I need a short connecting link between a servo's arm and the brush carriage that it tilts.

Measure from the pin on the servo arm. That pin is a shoulder screw, nominally 4 mm, with 4 mm between the arm and the screw's head. The other end works on a plain 5 mm stainless rod, 34 mm away and parallel to the pin. Both joints rock through a limited angle as the carriage tilts ±10°. The servo can stall at 3.9 N m on its 24 mm arm. At the least favourable angle, 57° between arm and link, this pushes or pulls the link with about 195 N.

Expect splashes of water and detergent, and nobody will grease it. Make nine a year. A little free play is acceptable.

Both holes work as bearings, so I make the link of acetal, which runs dry on steel and does not corrode. That saves two bushes. A flat bar with round ends is quickly milled.

Thickness is 3 mm, which leaves 1 mm of float in the 4 mm space and keeps the link from binding if the two pins are not quite parallel. The holes are reamed to 4.05 and 5.05 mm.

The bar is 9 mm wide, about 2 mm of wall beside the larger hole. The weakest section there is (9 − 5.05) × 3 = 11.9 mm², so 195 N gives 16 MPa. Pressure on the smaller pin is also 195/(4 × 3) = 16 MPa. Both are low enough for acetal at a servo stall, which is brief.

CAD program (CadQuery, mm):

```python
"""Pitch link."""

import cadquery as cq

ROD_D = 5
PIN_D = 4
LINK_T = 3
LINK_PLAY = 0.1
PITCH_LINK = 34

length = PITCH_LINK
width = ROD_D + 4

result = (
    cq.Workplane("XY")
    .center(length / 2, 0)
    .slot2D(length + width, width)
    .extrude(LINK_T)
    .faces(">Z")
    .workplane(origin=(0, 0, 0))
    .pushPoints([(0, 0)])
    .hole(PIN_D + LINK_PLAY / 2)
    .pushPoints([(length, 0)])
    .hole(ROD_D + LINK_PLAY / 2)
)
```
